In a robot's shoulder joint this part links the flexible cup of a strain-wave gear to the output, and holds the inner ring of the output bearing, under 56 N m at peak. Taking the ring's output-side face as zero, the ring has a 50 mm bore, is 64.9 mm across and 13 mm long; the output flange fills its first 2.8 mm and bears on its face, the cup's boss, 32 mm across, presses at 10 mm, and the cup's back begins at 16.5 mm. Eight M4 screws of grade 12.9 on a 24 mm circle run from the flange into the boss, a 3 mm dowel on the same circle between two of them lines up all three parts, and a 10 mm tube passes through the middle; the yearly need is 100.

Three parts have to sit on one axis here: bearing ring, cup and flange. Turning the disc from C45 bar lets me cut the ring seat and the cup's recess true to each other. Steel also expands with the bearing ring, so the fit holds when the joint warms up.

The seat is 50.01 mm, a light press in the ring. A 60 mm rim, 3 mm thick, bears on the ring's far face and stops 0.5 mm short of the cup. The disc's front ends 0.2 mm short of the flange. Without that gap the screws would clamp disc to flange and leave the ring loose.

A recess 32.01 mm wide and 6 mm deep centres the boss. The eight screws share 56 N m at 12 mm radius, about 580 N each. They stand loose in 4.3 mm holes, so friction under the boss has to carry it: at a coefficient of 0.15 that takes 3.9 kN of clamping per screw, and a fully tightened M4 of grade 12.9 gives over 6 kN. The dowel hole is reamed for a press fit and held to a position of 0.02 mm, because the pin must enter together with close pilots. An 11 mm bore clears the tube.

The model, in build123d:

```python
"""Large clamp disc. z = 0 is the joint's output face; the bearing ring's output-side face lies at z = 6."""

from dataclasses import dataclass
from math import dist, radians, tan
from build123d import *

LIP_WALL = 3.5
LOCATE = 0.01
PRESS = 0.02
BEARING_Z = 6
HUB_TOP = 9
GEAR_PIN = 3
ROTOR_BEARING_WIDTH = 5
PRELOAD_ROOM = 0.6
SHAFT_BORE = 11
BRIDGE_THICK = 4
MOTOR_PLATE = 6
SUPPORT_THICK = 2
SPACER = 4
BOARD_THICK = 1.6
BRAKE_ROOM = 44
FLOOR_Z = 11
BOARD_Z = FLOOR_Z + SUPPORT_THICK + SPACER
BRIDGE_Z = BOARD_Z + BOARD_THICK + SPACER
HUB_END_Z = BRIDGE_Z + BRIDGE_THICK


@dataclass(frozen=True)
class Port:
    """Where two links meet: a lip that takes a spigot, with radial screws under a rubber band."""
    name: str
    lip: float
    screws: int

    @property
    def seat(self):
        return self.lip - 2 * LIP_WALL


@dataclass(frozen=True)
class Stack:
    """The round drive board and the support plate under it"""
    name: str
    diameter: float
    circle: float
    notch_x: float
    tie_z: float  # of the cable tie in the notch, from the bridge


@dataclass
class Size:
    """One size of joint. z runs from the output face to the cap, and the side port looks along x."""
    name: str
    barrel: float
    port_z: float
    port_x: float
    port: Port
    output: Port
    top: float
    crown: float
    rim: tuple  # x of the knee, height of the level part, height at the port
    bearing: tuple  # bore, outside, width
    gear: tuple  # size, outside, screw circle, screws, width of the rigid ring
    cup: tuple  # outside, length, boss
    hub: tuple  # screw circle, screws, thread, screw length, thickness of the clamp disc's rim
    motor: tuple  # outside, bore, length
    spring: tuple  # strip, waves, free height and newtons of the brake's wave spring
    stack: Stack
    grams: tuple  # output bearing, gear set, stator, rotor
    torque: tuple  # N m at the joint, rated and peak, and the most that the gear bears on average
    speed: float

    def __post_init__(self):
        self.radius = self.barrel / 2
        self.race = (self.bearing[0] + self.bearing[1]) / 4
        self.nut = self.bearing[1] + 3
        self.bearing_top = BEARING_Z + self.bearing[2]
        self.boss_z = self.bearing_top - 3
        self.cup_z = self.bearing_top + self.hub[4] + 0.5
        self.seal_z = self.cup_z + 1
        self.hub_pin = self.bearing[2] + self.bearing[2] % 2
        self.plate_z = self.cup_z + self.cup[1]
        self.spline_z = self.plate_z - self.gear[4]
        self.stator_z = self.plate_z + MOTOR_PLATE + 1
        self.front_z = self.plate_z + MOTOR_PLATE - ROTOR_BEARING_WIDTH + PRELOAD_ROOM
        self.rear_z = self.stator_z + self.motor[2] + 1
        self.floor_z = self.rear_z + FLOOR_Z
        self.board_z = self.rear_z + BOARD_Z
        self.pillar_z = self.rear_z + HUB_END_Z
        self.channel_x = max(self.motor[0] / 2 + 3.5, BRAKE_ROOM / 2 + 2)
        self.lead_z = self.rear_z + 1.5
        self.side = Pos(self.port_x, 0, self.port_z) * Rot(0, 90, 0)


LARGE_PORT = Port("Large", 87, 10)
ARM_STACK = Stack("Arm", 67, 59, 26, 6)
LARGE = Size("Large", 90, 65.85, 54, LARGE_PORT, LARGE_PORT, top=119, crown=4.5, rim=(-25, 95, 114), bearing=(50, 80, 13),
             gear=(20, 70, 62, 12, 6), cup=(52, 13, 32), hub=(24, 8, 4, 25, 3), motor=(56, 32, 30), spring=(0.45, 4, 1.45, 180), stack=ARM_STACK,
             grams=(290, 130, 270, 90), torque=(34, 56, 34), speed=180)
PITCH = {2: 0.4, 2.5: 0.45, 3: 0.5, 4: 0.7, 5: 0.8, 6: 1, 8: 1.25, 10: 1.5, 12: 1.75}
FLIP = Rot(180, 0, 0)


@dataclass
class Holes:
    """A pattern of like holes. Each place lies at a mouth, with its z pointing out of the piece."""
    places: list
    d: float
    depth: float
    thread: float = 0  # tapped length
    pitch: float = 0  # of a fine thread
    sink: float = 0
    reamed: bool = False
    flat: bool = False

    @property
    def drill(self):
        if not self.thread:
            return self.d
        core = self.d - (self.pitch or PITCH[self.d])
        return round(core + 0.001, 1 if core > 3 else 2)


def outline(corners, plane=Plane.XY):
    """A sketch through corners (u, v); a third number rounds the corner, or chamfers it if negative."""
    points = []
    for k, (u, v, *size) in enumerate(corners):
        if size and size[0] < 0:
            for other in (corners[k - 1], corners[(k + 1) % len(corners)]):
                share = -size[0] / dist((u, v), other[:2])
                points.append((u + (other[0] - u) * share, v + (other[1] - v) * share))
        else:
            points.append((u, v))
    with BuildSketch(plane) as sketch:
        Polygon(*points, align=None)
        for u, v, *size in corners:
            if size and size[0] > 0:
                fillet(sketch.vertices().sort_by_distance((u, v, 0))[0], size[0])
    return sketch.sketch


def revolved(profile, mode=Mode.ADD):
    """Revolves corners (radius, z) about z."""
    revolve(outline(profile, Plane.XZ), Axis.Z, mode=mode)


def drilled(*patterns):
    for holes in patterns:
        r, core = holes.d / 2, holes.drill / 2
        mouth = [(holes.sink / 2 + 1, 1), (r, r - holes.sink / 2)] if holes.sink else [(r, 0.2)]
        wall = [(r, -holes.thread), (core, -holes.thread), (core, -holes.depth)] if 0 < holes.thread < holes.depth else [(r, -holes.depth)]
        point = 0 if holes.flat else core / tan(radians(59))
        with BuildPart(mode=Mode.PRIVATE) as hole:
            revolved([(0, mouth[0][1]), *mouth, *wall, (0, -holes.depth - point)])
        with Locations(*holes.places):
            add(hole.part, mode=Mode.SUBTRACT)


def turned(profile, *patterns):
    with BuildPart() as piece:
        revolved(profile)
        drilled(*patterns)
    return piece.part


def circle_of(diameter, count, z, facing=Location()):
    """Places on a screw circle, half a pitch off the x axis."""
    return [Rot(0, 0, (k + 0.5) * 360 / count) * Pos(diameter / 2, 0, z) * facing for k in range(count)]


def pin_place(circle, z):
    """A dowel between two screws of a circle."""
    return Pos(-circle / 2, 0, z)


def clamp_disc_profile(j):
    """Is pressed into the output bearing's inner ring, clamps it against the flange, and centres the flexible cup."""
    journal, boss, top = (j.bearing[0] + PRESS / 2) / 2, (j.cup[2] + LOCATE) / 2, j.bearing_top + j.hub[4]
    return [(SHAFT_BORE / 2, HUB_TOP), (journal, HUB_TOP, -0.4), (journal, j.bearing_top), (j.race - 2.5, j.bearing_top),
            (j.race - 2.5, top, -0.3), (boss, top, -0.4), (boss, j.boss_z), (SHAFT_BORE / 2, j.boss_z)]


def clamp_disc_holes(j):
    (circle, count, thread), through = j.hub[:3], j.boss_z - HUB_TOP + 1
    return [Holes(circle_of(circle, count, HUB_TOP, FLIP), thread + 0.3, through),
            Holes([pin_place(circle, HUB_TOP) * FLIP], GEAR_PIN - PRESS, through, reamed=True)]


j = LARGE

result = turned(clamp_disc_profile(j), *clamp_disc_holes(j))
```
